When a spraying drone is folded for transport, the two blades of each propeller lie side by side along the arm and must not flap or scratch. This part holds them to the arm 290 mm from the propeller shaft and is taken off by hand before flight. The datum is the axis of the arm's 40 mm tube. The blades' pivots are 34 mm to each side; at this point each blade is about 49 mm wide and 4 mm thick, some 94 mm above the axis, and can swing a few degrees inward. An 8 mm hose may hang straight under the tube, its centre 24.5 mm below the axis at its ties; between them it sags, and here it is about 28.5 mm below. A tilted rotor leans on the part with 0.7 N. Wet, dirty hands use it daily; 1,800 a year.

With under a newton to hold, the part only has to be soft, light and cheap to lose. I press it from EVA foam, 20 mm thick, in a two-part mould with a flat lid, with 1° of draft on every wall.

A closed window, 104 × 36 mm, slides over both blade tips. Two blades need about 98 mm, so they sit close together with a little room, and the height allows for their twist.

Below it, a round seat opens to one side. Its bore is 38.5 mm, 1.5 mm under the tube, so the foam grips. The mouth narrows to about 34 mm and then flares, so the part snaps on sideways without a strap or clip.

Three notches round the seat take hoses. The lowest reaches 28.5 mm below the axis and the sagging hose under the tube about 32.5 mm, so the notch lifts it some 4 mm, which its slack allows. Tube and hose together are 48.5 mm high, too much for the mouth, so on an arm with a hose the lower jaw is pulled down by hand to let it into its notch.

The model, in CadQuery:

```python
"""Blade holder, lying flat: the tube's axis is the z axis, and +y is up, toward the blades."""

import math
import cadquery as cq

TUBE_D = 40
HOLDER_EDGE = [(64, 122), (-62, 122), (-76, 25), (-72, -32), (8, -66), (52, -48), (47, -26), (-8, -12), (-8, 12), (59, 32)]
HOLDER_T, HOLDER_CORNER, HOLDER_GRIP, HOLDER_WINDOW, HOLDER_WINDOW_Z = 20, 10, 1.5, (104, 36), 91
HOSE_D, HOSE_Z = 8, -TUBE_D / 2 - 4.5
HOLDER_DRAFT, HOLDER_NOTCHES = 1, (125, 175, 270)  # the notches round the tube take hoses


def outline(points, radius):
    """A closed polygon, its corners rounded."""
    return cq.Sketch().polygon([*points, points[0]]).vertices().fillet(radius).reset()


lean = HOLDER_T * math.tan(math.radians(HOLDER_DRAFT))
seat, notch = (TUBE_D - HOLDER_GRIP) / 2, HOSE_D / 2 + 1.5

# the window widens upward, as the outside narrows
window = (
    cq.Workplane("XY", origin=(0, HOLDER_WINDOW_Z, 0))
    .placeSketch(cq.Sketch().rect(*HOLDER_WINDOW).vertices().fillet(HOLDER_CORNER / 2).reset())
    .extrude(HOLDER_T, taper=-HOLDER_DRAFT)
)

notch_cone = cq.Solid.makeCone(notch, notch + lean, HOLDER_T)
notch_r = -HOSE_Z - 1.5
notches = (
    cq.Workplane("XY")
    .pushPoints([
        (notch_r * math.cos(math.radians(angle)), notch_r * math.sin(math.radians(angle)))
        for angle in HOLDER_NOTCHES
    ])
    .eachpoint(lambda loc: notch_cone.moved(loc), combine=True)
)

holder = (
    cq.Workplane("XY")
    .placeSketch(outline(HOLDER_EDGE, HOLDER_CORNER))
    .extrude(HOLDER_T, taper=HOLDER_DRAFT)
    .cut(window)
    .cut(cq.Workplane(obj=cq.Solid.makeCone(seat, seat + lean, HOLDER_T)))
    .cut(notches)
)

result = holder
```
